In a toy's gearbox this gear turns loose on a fixed 2 mm steel pin between two bosses 12.2 mm apart, takes its motion from an 8-tooth pinion at 3.5:1 and drives a 30-tooth wheel at 3:1, both of nylon, module 0.5 and 20°. From the first boss the driving pinion spans -0.2 to 2.6 mm on an axis 9 mm away and the driven wheel 3.0 to 4.8 mm on an axis 10 mm away, while a disc of 6.75 mm radius turns on the driving axis between 9.2 and 11.5 mm. It runs greased at up to about 770 rpm and passes on some 8 mN m at worst; the yearly number is 200,000.

The ratios fix 28 teeth on the wheel and 10 on the pinion. The pinion is shifted outward by 0.4 module to strengthen its roots, and the wheel inward by the same amount to suit its mate.

Acetal against two nylon mates runs well with little grease. At 8 mN m the pinion's teeth carry 8 / 2.5 = 3.2 N. Wheel, pinion and hub are injection moulded in one shot, so they stay in line.

The wheel is 1.8 mm wide and starts 0.2 mm off the first boss. The pinion follows for 3.3 mm and covers the driven wheel with room at both sides.

A slim hub carries on to 0.2 mm from the far boss and keeps the gear in place. The disc leaves only 9 - 6.75 = 2.25 mm of radius there, so the hub is 3.9 mm across; the pinion's 6.25 mm would hit.

The bore is 2.1 mm and straight for 6 mm, under both sets of teeth. Beyond that it opens by 0.6° to release the core pin.

The part in CadQuery (millimetres):

```python
"""Second gear. Z runs along its pin: the first boss ends at Z = -7.6, and the far one at 4.6."""

import math
import cadquery as cq

BORE_DRAFT = 0.6  # the hub and the bore take BORE_DRAFT
GEAR_LEAD = 0.3
MODULE, PRESSURE, SHIFT, BACKLASH, PINION_TIP = 0.5, 20, 0.4, 0.05, 1.25
STAGES = [(8, 24), (8, 28), (10, 30), (10, 32)]  # pinion, wheel
SECOND_Z = (-7.4, -5.6, -2.3)
GEAR_END = 4.4
SECOND_HUB = 3.9
GEAR_BORE = 2.1
GEAR_LANDS = (7.5, 6, 7.5)


def polar(radius, angle):
    return radius * math.cos(math.radians(angle)), radius * math.sin(math.radians(angle))


def slant(z0, z1, draft):
    return abs(z1 - z0) * math.tan(math.radians(draft))


def turned(*corners):
    """A round feature from its corners (diameter, Z)."""
    half = [(d / 2, z) for d, z in ((0, corners[0][1]), *corners, (0, corners[-1][1]))]
    return cq.Workplane("XZ").polyline(half).close().revolve(360, (0, 0), (0, 1))


def teeth(z, count, shift, reach=PINION_TIP):
    """An involute gear with a tooth on +X. Pinions are shifted out, and their wheels in."""
    angle, pitch = math.radians(PRESSURE), MODULE * count / 2
    base, tip, root = pitch * math.cos(angle), pitch + MODULE * min(1 + shift, reach), pitch - MODULE * (1.25 - shift)

    def involute(a):
        return math.tan(a) - a

    def half(r):
        thickness = MODULE * (math.pi / 2 + 2 * shift * math.tan(angle)) - BACKLASH
        return math.degrees(thickness / (2 * pitch) + involute(angle) - involute(math.acos(min(base / r, 1))))

    start = max(base, root) + 0.02
    radii = (root, start, (max(base, root) + tip) / 2, tip)
    gear = cq.Workplane("XY", origin=(0, 0, z)).moveTo(*polar(root, -half(root)))
    for k in range(count):
        middle = 360 * k / count
        rising, falling = [[polar(r, middle + way * half(r)) for r in radii] for way in (-1, 1)]
        gear = (
            gear.lineTo(*rising[1])
            .threePointArc(rising[2], rising[3])
            .lineTo(*falling[3])
            .threePointArc(falling[2], falling[1])
            .lineTo(*falling[0])
        )
        if k < count - 1:
            gear = gear.lineTo(*polar(root, middle + 360 / count - half(root)))
    return gear.close()


def gear_bore(stage, back, end):
    """Runs on its pin along a straight land behind the wheel's back, and opens with draft toward the other end."""
    land, neck = back + GEAR_LANDS[stage], end - GEAR_LEAD
    wide = GEAR_BORE + 2 * slant(land, neck, BORE_DRAFT)
    return turned(
        (GEAR_BORE + 2 * GEAR_LEAD, back),
        (GEAR_BORE, back + GEAR_LEAD),
        (GEAR_BORE, land),
        (wide, neck),
        (wide + 2 * GEAR_LEAD, end),
    )


def compound_gear(stage, back, face, end):
    wheel = teeth(back, STAGES[stage][1], -SHIFT).extrude(face - back)
    pinion = teeth(face, STAGES[stage + 1][0], SHIFT).extrude(end - face)
    hub = turned((SECOND_HUB, end), (SECOND_HUB - 2 * slant(end, GEAR_END, BORE_DRAFT), GEAR_END))
    return wheel.union(pinion).union(hub).cut(gear_bore(stage, back, GEAR_END))


result = compound_gear(1, *SECOND_Z)
```
